At each end of a wheeled robot's steel chassis, a 10 mm plate bridges two castors. We need the upright supports under it, two at each end, so 600 a year.

Take the cross wall's outer face as x = 0 and the floor plate's top as z = 0. The bridge's underside is at z = 78, and it runs from x = 0 to 162. The supports stand 115 mm either side of the chassis' centreline. The castor wheels sweep in to 149 mm from that line.

The castors push the bridge upward. In the worst case each support takes 0.8 kN, acting 132 mm out from the cross wall. The wall, floor plate and bridge are all mild steel, and the chassis is coated as one piece.

The support works as a bracket: it stops the bridge from bending up about the cross wall. A flat upright plate does that with the least steel, so this is a plain rectangle of 162 x 78 mm. It touches the wall, the floor plate and the bridge along their full length, and can be welded to all three.

It is laser-cut from 4 mm mild steel. The moment at the wall is 800 × 0.132 = 106 N m. The section modulus is 4 × 78² / 6 = 4,056 mm³, so the stress is 26 MPa even if the bridge itself helps with nothing.

There are no holes, bends or handed features, so all four pieces are the same and can't be fitted the wrong way round. Coating waits until the chassis is welded.

CAD program (build123d, mm):

```python
"""Bridge leg.

x runs from the robot's middle and z from the ground, so the cross wall's outer face is at x = 288 and the floor plate's top at z = 30.
The plate is drawn about y = 0, the chassis' centreline; the pieces stand 115 either side of it.
"""

from build123d import *

FLOOR_Z, FLOOR_T = 22, 8
FLOOR_TOP = FLOOR_Z + FLOOR_T
WALL_X = 284
BULKHEAD_T = 4
CASTOR_H = 108
BRIDGE_END = 450
LEG_T = 4


def outline(plane, *corners):
    """A closed sketch; a third number rounds that corner, or chamfers it if negative."""
    with BuildSketch(plane) as sketch:
        Polygon(*[c[:2] for c in corners], align=None)
        for u, v, *size in corners:
            if size and size[0]:
                corner = sketch.vertices().sort_by_distance((u, v, 0))[0]
                fillet(corner, size[0]) if size[0] > 0 else chamfer(corner, -size[0])
    return sketch.sketch


BULKHEAD_X = WALL_X + BULKHEAD_T

with BuildPart() as leg:
    extrude(outline(Plane.XZ, (BULKHEAD_X, FLOOR_TOP), (BRIDGE_END, FLOOR_TOP), (BRIDGE_END, CASTOR_H), (BULKHEAD_X, CASTOR_H)), LEG_T / 2, both=True)

result = leg.part
```
